Four posts join the corners of a drone's battery box, 400 a year. The box is thin laminate sheet, too thin to screw into from its edge.

Heights are from the top of the floor. The lid's underside is at 96.5 mm. M3 screws come up through the 2 mm floor and down through the 1.5 mm lid, and reach 6 to 6.5 mm into the post. The walls are bonded to the posts' sides. The rear door closes against the two rear posts, and its bought quarter-turn latches swing a cam behind them, 6.35 mm in from the door's inner face. If the battery's strap fails at 2 g, each latch pulls with about 25 N.

The lid must come off now and then, so the threads should last. The box meets wet grass.

The latch settles the size. Its cam passes 6.35 mm behind the door, so the post must be 6.35 mm deep, which is 1/4 inch square bar as it is sold. The post is then just a sawn length, 96.5 mm, with no milling.

In 6061-T6 the M3 threads hold well and bear repeated use, and 1.7 mm of metal remains around them. Each end is tapped 8 mm deep, and the drill goes 1.5 mm further for the tap's point. That is more than the screws reach, so they can't bottom before they clamp.

The flat sides give the walls a bonding face 6.35 mm wide over their full height. Anodising protects the bar from wet grass. With both ends alike, a block can't be fitted upside down.

The model, in FreeCAD:

```python
"""Corner block."""

import FreeCAD as App
import Part
from FreeCAD import Vector

PITCH = {2.5: 0.45, 3: 0.5}
BOX_H = 100
PANEL_T, FLOOR_T = 1.5, 2
BLOCK, BLOCK_TAP = 6.35, 8  # corner blocks of 1/4 in square bar, from floor to lid


def rod(d, start, end):
    """A cylinder between two points, to bore with."""
    way = end - start
    return Part.makeCylinder(d / 2, way.Length, start, way)


WALL_H = BOX_H - FLOOR_T - PANEL_T

block = Part.makeBox(BLOCK, BLOCK, WALL_H, Vector(-BLOCK / 2, -BLOCK / 2, 0))
for z, way in ((0, 1), (WALL_H, -1)):  # M3 at each end
    block = block.cut(rod(3, Vector(0, 0, z), Vector(0, 0, z + way * BLOCK_TAP)))
    block = block.cut(rod(3 - PITCH[3], Vector(0, 0, z), Vector(0, 0, z + way * (BLOCK_TAP + 1.5))))

result = block
Part.show(result)
```
